The solar panel of a toy car leans at 13° on a flat ABS deck. Its lower edge rests on the deck, and this part holds up the rest.

- Datum: the middle of that lower edge, measured inward along the deck and sideways from the centre.
- The panel is 36 mm up the slope, 68 mm wide and weighs about 10 g. Its centre of mass lies 17 mm in.
- On its back, solder pads begin 24 mm up the slope, and tracks run 29 mm to either side.
- Leads are tucked under the high edge, so that space stays open.
- The deck has an opening 10.5 mm wide that reaches 12 mm in from the edge. Round it the deck is perforated: 1.8 mm holes, 2.1 mm at the top, on a 5 mm grid with one more in the middle of each square.
- A child fits it without tools or wet glue; it sees sun and 60 °C.
- 200,000 a year are needed.

A wedge of foam with adhesive on its two broad faces sets the angle and makes both joints at once. A pair of moulded legs would need a mould and some way to fasten them.

It runs from 9 to 20 mm in from the panel's lower edge. The centre of mass at 17 mm is therefore above it, and the panel doesn't hang on the glue. At 13° the wedge is 2.1 mm high at the thin side and 4.6 mm at the thick one. It stops short of the solder pads and leaves the space under the high edge to the leads.

At 48 mm long it steadies the panel sideways and stays 5 mm inside the tracks at each end. It bridges the last 3 mm of the deck's opening and some of the deck's holes, which together take nearly a third of the 11 x 48 mm of bond to the deck. Some 360 mm² is left, still plenty for a panel of 10 g. The section is constant, so pieces are simply cut to length from an extruded wedge. How the adhesive holds in the heat is still to be tested.

CAD program (build123d, mm):

```python
"""Panel prop, drawn on its side. The origin is the middle of the panel's lower edge; -x runs inward along the deck, y up and z sideways."""

from math import radians, tan
from build123d import *

PANEL_TILT = 13
PROP_FROM, PROP_TO, PROP_L = 9, 20, 48  # adhesive foam wedge that sets the tilt, from the lower edge


def prop_outline():
    slope = tan(radians(PANEL_TILT))
    return [(-PROP_TO, 0), (-PROP_FROM, 0), (-PROP_FROM, PROP_FROM * slope), (-PROP_TO, PROP_TO * slope)]


with BuildPart() as prop:
    with BuildSketch():
        Polygon(*prop_outline(), align=None)
    extrude(amount=PROP_L / 2, both=True)

result = prop.part
```
